On a towed survey vehicle the port guard rail stands well outside the central cage. Design the sloping brace that holds it off at the second frame station. Datum is the crossing of the cage's top rail and the post below it. The top rail is a 50 mm tube that runs 7° inward going aft. The guard rail's axis lies 506.9 mm outboard and 380 mm lower, running fore and aft; it is a 50 mm tube with a 2.5 mm wall. Both are stainless 316. So are the posts, upright 50 mm tubes: one below the top rail at the datum, one below the guard rail at the brace's foot. Worst case, the vehicle swings on the crane and leans its whole weight, 7.5 kN, level against the guard at this point. It floods at 2,000 m depth and must run dry on deck. Quantity: one a year.

The slope is 36.9°, so a level push of 7.5 kN becomes 9.4 kN along the brace. A 40 × 2 mm tube has 239 mm² of section and carries that at 39 MPa. A thinner tube would also hold, but the wide foot spreads the push over the guard rail's 2.5 mm wall.

It is stainless 316, for welding to both rails. At one a year I saw it from stock, 615 mm long, and notch it with a hole saw. The upper end has two notches: one along the top rail, and one from below for the post that meets the same joint. On the sloping tube the rail's 7° comes to 5.6° off square, with that notch turned 4.2° round the tube from the lower end's. The lower end needs only the guard rail's.

An 8 mm hole through both walls sits 28 mm from the lower sawn end, so that the foot drains. Another is 90 mm from the upper end.

The part in build123d (millimetres):

```python
"""Port diagonal B, the brace at the second station. The origin is the brief's datum, but x runs down the brace to the guard rail, y aft, and z up and outboard, square to the brace."""

import math
from typing import NamedTuple
from build123d import *

PORT, STARBOARD = -1, 1
SIDES = (PORT, STARBOARD)
X, Y, Z = Vector(1, 0, 0), Vector(0, 1, 0), Vector(0, 0, 1)
TUBE, BRACE, STAY = 50, 40, 25  # tube diameters
WALL = {TUBE: 3, BRACE: 2, STAY: 2}
LIGHT_WALL, POST_WALL, BEARER_WALL = 2, 2.5, 3  # the tubes that a snag hardly loads; the posts, lower rails and side guards; the braces that carry battery, sonar and spheres
TOP_WALL, LIFT_WALL = 6, 8  # the top rails and the rest tube; the beam under the lifting eye
NOSE_WALL, FLOOR_FRONT_WALL = 8, 6  # what meets a snag: the lower nose bar, nose posts and bow sill, and the floor's first cross tube
OUTRIGGER_WALLS = (WALL[TUBE], LIGHT_WALL, WALL[TUBE], LIGHT_WALL)  # the first and third stations lie in the cart's cradles
TOW_BEAM_D, TOW_BEAM_WALL = 70, 10  # the top rails just close its bore
BEND_R = 100
EAR = 9  # a notched end is sawn this far short of the axis of the tube that it meets
OVERHANG = 30  # a capped end runs this far past its last joint
DRAIN, DRAIN_AT = 8, 90  # flood and drain holes through both walls, near the ends of each tube and under each post
LOW_DRAIN_AT, SKID_DRAIN_AT, BEAM_DRAINS = 28, 60, (200, 60)  # close to the foot of a sloping tube; where the lifting beam is least bent
LOW_Z, MID_Z, TOP_Z = 485, 1100, 1480  # lower, guard and top rails
NOSE_Z, NOSE_Y = 655, 605  # lower nose bar, at x = 0
NOSE_TOP_X, NOSE_TOP_Y = 380, 550
STATIONS = (1000, 1780, 2630, 3560)
BOW_X, AUX_X, STERN_X, STERN_Z = 755, 2460, 3920, 560
TOP_JOINT_X, JOINT_DRAIN_AT = 2760, 30  # behind the tow lugs each top rail goes on in light tube, butt-welded
GUARD_Y = 885
TAPER = 7  # the central cage narrows aft by this angle a side
KINK = 50  # a rail bends this far from a post
BOW_POST_Y = 425
BOW_BAR_X, BOW_BAR_Y, BOW_BAR_Z = 555, 303, 1615
STAY_Z, STAY_INSET = (620, 860), 12  # long stays: heights of their ends, and offset at the after post
STERN_STAY_DROP, STERN_STAY_Y = 40, 110
BEARER_Z = 565  # cross bearers of the side bays
FIN_RAIL_X, FIN_POST_Z = (STATIONS[2] + 35, STATIONS[3] - 35), 955
SLEEVE_D = 12
LIFT = Vector(2220, -85, 1642)
DRAWBAR_WALL = 4
LOW = (Align.CENTER, Align.CENTER, Align.MIN)


def sin(angle):
    return math.sin(math.radians(angle))


def cos(angle):
    return math.cos(math.radians(angle))


def tan(angle):
    return math.tan(math.radians(angle))


def polar(r, angle, z=0):
    return Vector(r * cos(angle), r * sin(angle), z)


def at(origin, z=Z, x=None):
    """The place of a piece whose z axis points along z."""
    return Plane(Vector(origin), x_dir=x, z_dir=z).location


class Bore(NamedTuple):
    """One cut of a round tool: a twist drill, a flat-bottomed cutter, a tap or a reamer."""

    at: Vector
    way: Vector
    d: float
    depth: float
    tool: str = "drill"
    blind: bool = False
    pitch: float = 0
    sink: float = 0

    @property
    def core(self):
        return round(self.d - self.pitch + 1e-6, 1)

    @property
    def drilled(self):
        return self.depth + 3 * self.pitch


def cut_holes(bores):
    """Takes the holes out of the piece that is being built."""
    for b in bores:
        with Locations(at(b.at, b.way)):
            Cylinder(b.d / 2, b.depth, align=LOW, mode=Mode.SUBTRACT)
            if b.blind and b.tool == "tap":
                Cylinder(b.core / 2, b.drilled, align=LOW, mode=Mode.SUBTRACT)
            if b.sink:
                Cone(b.sink / 2, b.d / 2, (b.sink - b.d) / 2, align=LOW, mode=Mode.SUBTRACT)


class Tube(NamedTuple):
    """A tube from node to node, with its notches and holes, all in the frame of what it is welded into."""

    nodes: tuple
    d: float
    up: Vector
    cuts: tuple = ()
    short: tuple = (EAR, EAR)
    own_wall: float = 0  # where it is not the usual one
    drains: tuple = (DRAIN_AT, DRAIN_AT)
    drain_way: Vector = Z
    floods: bool = True  # a tube that stays ashore is only vented, from below

    @property
    def wall(self):
        return self.own_wall or WALL.get(self.d, DRAWBAR_WALL)

    @property
    def plane(self):
        along = (self.nodes[1] - self.nodes[0]).normalized()
        return Plane(self.nodes[0], x_dir=along, z_dir=self.up - along * self.up.dot(along))

    @property
    def place(self):
        return self.plane.location

    @property
    def path(self):
        """The centre line's corners in the piece's own frame, from one sawn end to the other."""
        p = [self.plane.to_local_coords(n) for n in self.nodes]
        return [p[0] + X * self.short[0], *p[1:-1], p[-1] + (p[-2] - p[-1]).normalized() * self.short[1]]

    @property
    def bores(self):
        plane, p = self.plane, self.path
        own = [b._replace(at=plane.to_local_coords(b.at), way=plane.to_local_coords(plane.origin + b.way)) for b in self.cuts]
        for end, inner, run in zip((p[0], p[-1]), (p[1], p[-2]), self.drains):
            along = (inner - end).normalized()
            up = (self.drain_way - along * along.dot(self.drain_way)).normalized()
            own.append(Bore(end + along * run - up * (self.d / 2 + 1), up, DRAIN, self.d + 2 if self.floods else self.d / 2))
        return own


NOTCH_REACH = 70


def saddle(node, way, d=TUBE):
    """The notch for a tube that runs on through the node."""
    way = way.normalized()
    return Bore(node - way * NOTCH_REACH, way, d, 2 * NOTCH_REACH, "flat")


def corner(node, way, d=TUBE):
    """The notch for a tube that ends at the node and leaves it along way."""
    way = way.normalized()
    return Bore(node + way * NOTCH_REACH, -way, d, NOTCH_REACH, "flat", True)


def weep(foot, way=Z):
    """Through the tube on which a post stands, so that both run dry."""
    way = way.normalized()
    return Bore(foot - way * (TUBE / 2 + 1), way, DRAIN, TUBE + 2)


def cage(x, side, z):
    """A point in a side of the central cage."""
    return Vector(x, side * (NOSE_TOP_Y - (x - NOSE_TOP_X) * tan(TAPER)), z)


def guard(x, side, z):
    """A point in a side guard, which flares from the nose to the second station."""
    return Vector(x, side * min(GUARD_Y, NOSE_Y + (GUARD_Y - NOSE_Y) * x / (STATIONS[1] - KINK)), z)


def cage_way(side):
    return polar(1, -side * TAPER)


def guard_way(x, side):
    return guard(x + 1, side, 0) - guard(x, side, 0)


def nose(side, z):
    """A point on a raked nose post."""
    foot, head = Vector(0, side * NOSE_Y, NOSE_Z), Vector(NOSE_TOP_X, side * NOSE_TOP_Y, TOP_Z)
    return foot + (head - foot) * ((z - NOSE_Z) / (TOP_Z - NOSE_Z))


def rake(side):
    return nose(side, TOP_Z) - nose(side, NOSE_Z)


def runner(side):
    """The way of a lower rail from the nose down to the floor."""
    return guard(STATIONS[0] - KINK, side, LOW_Z) - nose(side, NOSE_Z)


def on_runner(x, side):
    return nose(side, NOSE_Z) + runner(side) * (x / runner(side).X)


def cross_hole(centre, side):
    return Bore(centre + Y * side * (TUBE / 2 + 1), -Y * side, SLEEVE_D, TUBE + 2)


def lower_rail(side):
    start = nose(side, NOSE_Z)
    nodes = (start, start + runner(side), guard(STATIONS[1] - KINK, side, LOW_Z), guard(STATIONS[3] + KINK, side, LOW_Z), guard(STERN_X, side, STERN_Z), Vector(STERN_X, 0, STERN_Z))
    return Tube(nodes, TUBE, Z, (saddle(start, Y), corner(start, rake(side)), *(weep(guard(x, side, LOW_Z)) for x in STATIONS)), (EAR, 0), POST_WALL)


def guard_rail(side):
    nodes = (nose(side, MID_Z), *(guard(x, side, MID_Z) for x in (STATIONS[0] - KINK, STATIONS[1] - KINK, STERN_X)), Vector(STERN_X, 0, MID_Z))
    return Tube(nodes, TUBE, Z, (saddle(nodes[0], rake(side)), *(cross_hole(guard(x, side, MID_Z), side) for x in FIN_RAIL_X)), (EAR, 0), POST_WALL)


def top_rail(side):
    start = nose(side, TOP_Z)
    return Tube((start, cage(TOP_JOINT_X, side, TOP_Z)), TUBE, Z, (saddle(start, Y), corner(start, -rake(side))), (EAR, 0), TOP_WALL, (DRAIN_AT, JOINT_DRAIN_AT))


def stern_top_rail(side):
    return Tube((cage(TOP_JOINT_X, side, TOP_Z), cage(STATIONS[3], side, TOP_Z)), TUBE, Z, (), (0, -OVERHANG), LIGHT_WALL)


def keel_tube(side):
    return Tube((cage(STATIONS[0], side, LOW_Z), cage(STATIONS[3], side, LOW_Z)), TUBE, Z, tuple(weep(cage(x, side, LOW_Z)) for x in (*STATIONS, AUX_X)), (-OVERHANG, -OVERHANG))


def nose_bar(z):
    weeps = tuple(weep(nose(side, z), rake(side)) for side in SIDES if z == NOSE_Z)
    return Tube((nose(PORT, z), nose(STARBOARD, z)), TUBE, Z, weeps, (-OVERHANG, -OVERHANG), NOSE_WALL if z == NOSE_Z else LIGHT_WALL)


def nose_post(side):
    nodes = (nose(side, NOSE_Z), nose(side, TOP_Z))
    return Tube(nodes, TUBE, Y * side, tuple(saddle(n, Y) for n in nodes), own_wall=NOSE_WALL)


def upright(foot, top_z, way, holes=(), wall=0):
    """A post between two level tubes that both run along way."""
    nodes = (foot, Vector(foot.X, foot.Y, top_z))
    return Tube(nodes, TUBE, way, (*(saddle(n, way) for n in nodes), *holes), own_wall=wall)


def cage_post(x, side):
    return upright(cage(x, side, LOW_Z), TOP_Z, -cage_way(side), wall=POST_WALL)


def guard_post(x, side):
    return upright(guard(x, side, LOW_Z), MID_Z, -guard_way(x, side), wall=POST_WALL)


def fin_post(x, side):
    return upright(guard(x, side, LOW_Z), MID_Z, -X, [cross_hole(guard(x, side, FIN_POST_Z), side)], POST_WALL)


def bow_post(side):
    return upright(Vector(BOW_X, side * BOW_POST_Y, on_runner(BOW_X, side).Z), TOP_Z, Y * side, wall=POST_WALL)


def cage_cross(x, z, wall=LIGHT_WALL):
    """Across the cage; the floor's tube is the top's, turned over."""
    posts = Z if z == LOW_Z else -Z
    nodes = [cage(x, side, z) for side in SIDES]
    cuts = [saddle(n, cage_way(side)) for n, side in zip(nodes, SIDES)] + [corner(n, posts) for n in nodes if x != BOW_X]
    return Tube(tuple(nodes if z == LOW_Z else nodes[::-1]), TUBE, posts, tuple(cuts), own_wall=wall)


def bow_sill():
    cuts = [saddle(on_runner(BOW_X, side), runner(side)) for side in SIDES] + [weep(bow_post(side).nodes[0]) for side in SIDES]
    return Tube(tuple(on_runner(BOW_X, side) for side in SIDES), TUBE, Z, tuple(cuts), own_wall=NOSE_WALL)


SKID = (Vector(0, 0, NOSE_Z), Vector(BOW_X, 0, on_runner(BOW_X, PORT).Z), Vector(STATIONS[0], 0, LOW_Z))


def skid(fore, aft):  # a third runner, down the middle: it shares a snag between nose bar, sill and floor
    return Tube((fore, aft), TUBE, Z, (saddle(fore, Y), saddle(aft, Y)), drains=(SKID_DRAIN_AT, SKID_DRAIN_AT))


def lifting_beam():  # carries the lifting eye, and keeps the tow beam from twisting
    fore, aft = (Vector(x, LIFT.Y, TOP_Z) for x in (STATIONS[1], AUX_X))
    return Tube((fore, aft), TUBE, Z, (saddle(fore, Y, TOW_BEAM_D), saddle(aft, Y)), (TUBE / 2 + 1, EAR), LIFT_WALL, BEAM_DRAINS)


def outrigger(x, side):
    inner, outer = cage(x, side, LOW_Z), guard(x, side, LOW_Z)
    return Tube((inner, outer), TUBE, Z, (saddle(inner, cage_way(side)), corner(inner, Z), saddle(outer, guard_way(x, side)), corner(outer, Z)), own_wall=OUTRIGGER_WALLS[STATIONS.index(x)])


def diagonal(x, side):
    upper, lower = cage(x, side, TOP_Z), guard(x, side, MID_Z)
    return Tube((upper, lower), BRACE, Z, (saddle(upper, cage_way(side)), corner(upper, -Z), saddle(lower, X)), drains=(DRAIN_AT, LOW_DRAIN_AT))


def between_posts(a, b):
    return Tube((a, b), BRACE, Z, (saddle(a, Z), saddle(b, Z)), own_wall=BEARER_WALL)


def cross_bearer(x, side):
    return between_posts(cage(x, side, BEARER_Z), guard(x, side, BEARER_Z))


def sphere_rail(side):
    return between_posts(cage(STATIONS[2], side, MID_Z), cage(STATIONS[3], side, MID_Z))


def long_stay(side):
    front, post = Vector(BOW_X, side * BOW_POST_Y, STAY_Z[0]), cage(AUX_X, side, STAY_Z[1])
    return Tube((front, post - Y * side * STAY_INSET), STAY, Z, (saddle(front, Z), saddle(post, Z)), drains=(LOW_DRAIN_AT, DRAIN_AT))


def stern_stay(side):
    upper, lower = cage(STATIONS[3], side, TOP_Z - STERN_STAY_DROP), Vector(STERN_X, side * STERN_STAY_Y, MID_Z)
    return Tube((upper, lower), BRACE, Z, (saddle(upper, Z), saddle(lower, Y)), drains=(DRAIN_AT, LOW_DRAIN_AT))


def bow_leg(side):
    foot, head = Vector(BOW_X, side * BOW_POST_Y, TOP_Z), Vector(BOW_BAR_X, side * BOW_BAR_Y, BOW_BAR_Z)
    return Tube((foot, head), BRACE, Y * side, (saddle(foot, Y), saddle(head, Y, BRACE)), drains=(LOW_DRAIN_AT, DRAIN_AT), drain_way=Y)


def bow_bar():
    return Tube(tuple(bow_leg(side).nodes[1] for side in SIDES), BRACE, Z, (), (-OVERHANG, -OVERHANG))


TUBES = {
    **{f"{hand} lower rail": [lower_rail(side)] for hand, side in (("Port", PORT), ("Starboard", STARBOARD))},
    **{f"{hand} guard rail": [guard_rail(side)] for hand, side in (("Port", PORT), ("Starboard", STARBOARD))},
    **{f"{hand} top rail": [top_rail(side)] for hand, side in (("Port", PORT), ("Starboard", STARBOARD))},
    **{f"{hand} long stay": [long_stay(side)] for hand, side in (("Port", PORT), ("Starboard", STARBOARD))},
    **{f"{hand} stern stay": [stern_stay(side)] for hand, side in (("Port", PORT), ("Starboard", STARBOARD))},
    **{f"{hand} outrigger {k}": [outrigger(x, side)] for hand, side in (("Port", PORT), ("Starboard", STARBOARD)) for k, x in zip("ABCD", STATIONS)},
    **{f"{hand} diagonal {k}": [diagonal(x, side)] for hand, side in (("Port", PORT), ("Starboard", STARBOARD)) for k, x in zip("BC", STATIONS[1:])},
    "Cross tube A": [cage_cross(STATIONS[0], LOW_Z, FLOOR_FRONT_WALL)],
    "Cross tube B": [cage_cross(STATIONS[1], LOW_Z)],
    **{f"Cross tube {k}": [cage_cross(x, z) for z in (LOW_Z, TOP_Z)] for k, x in zip("CD", STATIONS[2:])},
    "Roof tube": [cage_cross(STATIONS[0], TOP_Z)],
    "Tow beam": [cage_cross(STATIONS[1], TOP_Z, TOW_BEAM_WALL)._replace(d=TOW_BEAM_D)],  # carries the shear bolt's lugs
    **{f"Cross bearer {k}": [cross_bearer(x, side) for side in SIDES] for k, x in zip("BC", STATIONS[1:])},
    "Keel tube": [keel_tube(side) for side in SIDES],
    "Cage post": [cage_post(x, side) for side in SIDES for x in (*STATIONS, AUX_X)],
    "Guard post": [guard_post(x, side) for side in SIDES for x in STATIONS[:2]],
    "Fin post": [fin_post(x, side) for side in SIDES for x in STATIONS[2:]],
    "Rest tube": [cage_cross(AUX_X, TOP_Z, TOP_WALL)],
    "Lifting beam": [lifting_beam()],
    "Sphere rail": [sphere_rail(side) for side in SIDES],
    "Bow sill": [bow_sill()],
    "Bow lintel": [cage_cross(BOW_X, TOP_Z)],
    "Bow post": [bow_post(side) for side in SIDES],
    "Bow leg": [bow_leg(side) for side in SIDES],
    "Bow bar": [bow_bar()],
    "Lower nose bar": [nose_bar(NOSE_Z)],
    "Upper nose bar": [nose_bar(TOP_Z)],
    "Nose post": [nose_post(side) for side in SIDES],
    "Stern top rail": [stern_top_rail(side) for side in SIDES],
    "Nose skid": [skid(*SKID[:2])],
    "Floor skid": [skid(*SKID[1:])],
}
tube = TUBES["Port diagonal B"][0]

path = tube.path
with BuildPart() as piece:
    with BuildSketch(Plane.YZ.offset(path[0].X)):
        Circle(tube.d / 2)
        Circle(tube.d / 2 - tube.wall, mode=Mode.SUBTRACT)
    if len(path) == 2:
        extrude(amount=path[1].X - path[0].X)
    else:
        with BuildLine():
            FilletPolyline(*path, radius=BEND_R)
        sweep()
    cut_holes(tube.bores)

result = piece.part
```
